The whole needle of a pocket compass, 0.22 g, turns on the tip of this pin, and friction there must not hold it more than 5° from north against a magnetic drive of 82 nN·m. From the top face of the foot that holds it, the pin stands in a 0.8 mm H7 blind hole whose drilled cone stops it at 1.5 mm down, and its tip must be 4 mm up, in a glass cup with an 80° vee and a bottom radius of 0.1 mm. The needle's hub has a 2 mm bore that starts 0.6 mm up and must tilt 8° without touching the pin; falls load the tip with about 4 N, and 20,000 pins are made a year.

Friction grows with the width of the contact, so the tip must be small and stay small. That calls for hardened tool steel O1, turned to shape, hardened, ground on the shank and polished at the point.

The tip has a radius of 0.04 mm, less than the cup's 0.1 mm, so it runs in the round bottom clear of the flanks. If it wears to a flat 0.02 mm across, friction is 0.67 × 0.3 × 0.00216 N × 10 µm = 4.3 nN·m, or 3° of error. A 30° cone backs the tip with more metal than a needle-sharp one and still clears the 80° vee in a tilt. A hard fall can still blunt it.

The shank is 0.815 mm, 0.015 mm tight in its hole, and leaves the hub room for 9.5° of tilt. The pin is 5.5 mm long, and a 0.1 mm chamfer leads it in and seats on the cone.

The model, in CadQuery:

```python
"""Pivot pin."""

from math import cos, radians, sin, tan
import cadquery as cq

FOOT_BORE = 0.8
PIN_TIGHT = 0.015
PIN_L, PIN_EDGE, POINT_ANGLE, POINT_R = 5.5, 0.1, 30, 0.04
PIN_D = FOOT_BORE + PIN_TIGHT


def point_section(d, length, angle, radius):
    """Half of a pointed rod that hangs from the origin by its round tip."""

    def on_tip(a):
        return radius * cos(radians(a)), radius * sin(radians(a)) - radius

    tip = on_tip(angle / 2)
    shank = tip[1] - (d / 2 - tip[0]) / tan(radians(angle / 2))
    return (
        cq.Workplane("XZ")
        .moveTo(0, -length)
        .lineTo(d / 2, -length)
        .lineTo(d / 2, shank)
        .lineTo(*tip)
        .threePointArc(on_tip(45 + angle / 4), (0, 0))
        .close()
    )


pin = (
    point_section(PIN_D, PIN_L, POINT_ANGLE, POINT_R)
    .revolve(360, (0, 0, 0), (0, 1, 0))
    .faces("<Z")
    .edges()
    .chamfer(PIN_EDGE)
)

result = pin
```
